Purpose: to hold a robot's wheel arm down and let it rise over bumps. 12,000 a year, used dry and indoors.

- It pulls between a fixed 5.5 mm hole in a side plate and a 4 mm hole in the arm. Both sheets are 2 mm thick; the arm's mid-plane lies 3 mm outboard of the plate's. That leaves 1 mm between them, so the plate has an arc slot behind the arm's hole, 5.5 mm wide and 18 mm from the pivot, which gives the hook's back room through the whole swing.
- Hole centres are 36.1 mm apart with the arm hanging and 47.9 with it fully lifted.
- Pull: about 3 N hanging, about 20 N fully lifted.
- The arm turns 40 degrees about a pivot 18 mm from its hole. Its end is rounded at 4.5 mm about that hole, and it must not touch this part.
- The body lies outside the plate. Turning screw heads pass 14.5 mm from the plate's outer face.
- It is fitted by hand, with no bending at assembly.

Twelve more millimetres of stretch must add about 17 N, which asks for a rate near 1.4 N/mm. Spring wire of 0.9 mm, wound 7.4 mm outside with 16 coils, gives 79,000 x 0.9⁴ / (8 x 6.5³ x 16) = 1.47 N/mm. The free length is 32 mm. It is shown as fitted, 34.0 over the hooks, where it pulls about 2.9 N; fully lifted it pulls about 20.5 N.

Both hooks are formed on the coiler and reach sideways, because the coils must run outside the plate, drawn 0.6 mm clear of it. That gap closes under load: the sheets pull 2.3 and 5.3 mm inboard of the coils' axis, and even at 2.9 N the soft coils bend until they rest on the plate, whose face must be greased there. The bows have a 1.8 mm radius and drop into the holes one after the other; for the second, the spring is drawn out to about 36 mm over the hooks, 4 mm past its free length, so that the tail clears the hole's edge.

The legs differ: 11 mm at the arm, so that the coils begin beyond its swinging end, and 4 at the plate. Coil shear at full lift is 8 x 20.5 x 6.5 / (π x 0.9³) = 465 MPa, or about 560 at the inside of the coils, where their curvature adds 21%, before the bending from the offset hooks.

The hook at the arm sets the wire's thickness and the place where the long leg starts. In 0.8 mm wire, wound 6.2 mm outside, a leg from the coils' outboard side stands 4.4 mm from the arm's mid-plane, so 21 N bends it with up to 92 N·mm, or 32 x 92 / (π x 0.8³) = 1,830 MPa; such wire breaks at about 2,100, and a hook that works again and again should stay near 1,000. So the wire is 0.9 mm and leaves the coils on the side toward the plate at both ends. At the arm it then bends in to the coils' axis, where the long leg starts, 2.3 mm from the arm's mid-plane. The leg carries 20.5 x 2.3 = 47 N·mm, or 660 MPa. The worst bend is where the wire leaves the last coil: when the soft coils have drawn into line with the pull, it carries 20.5 x 3.25 = 67 N·mm, or about 930 MPa. At the inside of that bend the curvature adds 11% and the plain pull 32 MPa, which makes about 1,070. That is 7% over 1,000, so the hook still needs a fatigue test.

The model, in CadQuery:

```python
"""Spring, drawn as fitted. Open coils along z, and two side hooks that the coiler forms. The arm's hook ends at z = 0; y points away from the side plate, whose outer face lies at y = -4.3."""

from math import acos, atan2, cos, degrees, dist, radians, sin, sqrt
import cadquery as cq

SHEET = 2  # deck, side plates, arms and discs
PLATE_OUT = 104  # the outer face, from the robot's middle
PLATE_IN = PLATE_OUT - SHEET
ANCHOR, ANCHOR_D = (-36, 20), 5.5  # the spring's hole, from its pivot
ARM_CRANK = 18
HOOK_HOLE = 4
HUB_PROUD = 0.2
BUSH_FLANGE = (12, 0.8)
HUB_IN = PLATE_OUT + BUSH_FLANGE[1]
ARM_IN = HUB_IN + HUB_PROUD
SPRING_WIRE = 0.9
SPRING_D = 7.4
SPRING_COILS = 16  # whole turns, so that both ends leave on the side toward the plate
SPRING_GAP = 0.6  # between coils and side plate
SPRING_LEGS = (11, 4)  # from each hook's end to the coils; the long one keeps them off the swinging arm
BENT_WIRE = SPRING_WIRE - 0.04  # the ends are drawn a little thinner, only to join the solids; the real wire is as thick here as in the coils
HOOK_RADIUS, HOOK_TAIL = 1.8, 1.2


def polar(r, angle, about=(0, 0)):
    return about[0] + r * cos(radians(angle)), about[1] + r * sin(radians(angle))


def bearing_to(a, b):
    return degrees(atan2(b[1] - a[1], b[0] - a[0]))


SPRING_Y = PLATE_OUT + SPRING_GAP + SPRING_D / 2
HOOK_REACH = HOOK_RADIUS + SPRING_WIRE / 2 - sqrt((HOOK_RADIUS - SPRING_WIRE / 2) ** 2 - (SHEET / 2) ** 2)  # past the edge on which it bears
PULL = bearing_to(ANCHOR, (0, ARM_CRANK))
ARM_HOOK, PLATE_HOOK = polar(HOOK_REACH - HOOK_HOLE / 2, PULL, (0, ARM_CRANK)), polar(ANCHOR_D / 2 - HOOK_REACH, PULL, ANCHOR)  # where the hooks end, from the pivot
SPRING_FITTED = dist(ARM_HOOK, PLATE_HOOK)


def hook_line(root, eye, way, bend=0):
    """A leg from the last coil, a bow round the eye, and a tail along the spring; way is -1 at the arm, 1 at the side plate. With a bend, of that radius about the root, the wire first turns from the coil into the leg."""
    out = bearing_to(eye, root) + way * degrees(acos((HOOK_RADIUS - bend) / dist(eye, root)))
    hook = cq.Workplane("YZ").moveTo(*polar(bend, 90, root))
    if bend:
        hook = hook.threePointArc(polar(bend, (90 + out) / 2, root), polar(bend, out, root))
    return (
        hook.lineTo(*polar(HOOK_RADIUS, out, eye))
        .threePointArc(polar(HOOK_RADIUS, (out + way * 180) / 2, eye), polar(HOOK_RADIUS, 180, eye))
        .line(0, -way * HOOK_TAIL)
        .wire()
        .val()
    )


def sweep_wire(path, wire, frenet=False):
    start = cq.Plane(origin=path.startPoint(), normal=path.tangentAt(0))
    return cq.Workplane(start).circle(wire / 2).sweep(path, isFrenet=frenet)


r, w = (SPRING_D - SPRING_WIRE) / 2, SPRING_WIRE / 2
first, last = SPRING_LEGS[0], SPRING_FITTED - SPRING_LEGS[1]
coils = cq.Wire.makeHelix((last - first) / SPRING_COILS, last - first, r, center=cq.Vector(0, 0, first))
coils = coils.rotate(cq.Vector(0, 0, 0), cq.Vector(0, 0, 1), -90)
arm_hook = hook_line((-r, first - r), (ARM_IN + SHEET / 2 - SPRING_Y, HOOK_RADIUS + w), -1, bend=r)  # its leg starts from the coils' axis, which halves the pull's lever
plate_hook = hook_line((-r, last - w / 2), (PLATE_IN + SHEET / 2 - SPRING_Y, SPRING_FITTED - HOOK_RADIUS - w), 1)

result = (
    sweep_wire(coils, SPRING_WIRE, frenet=True)
    .union(sweep_wire(arm_hook, BENT_WIRE))
    .union(sweep_wire(plate_hook, BENT_WIRE))
)
```
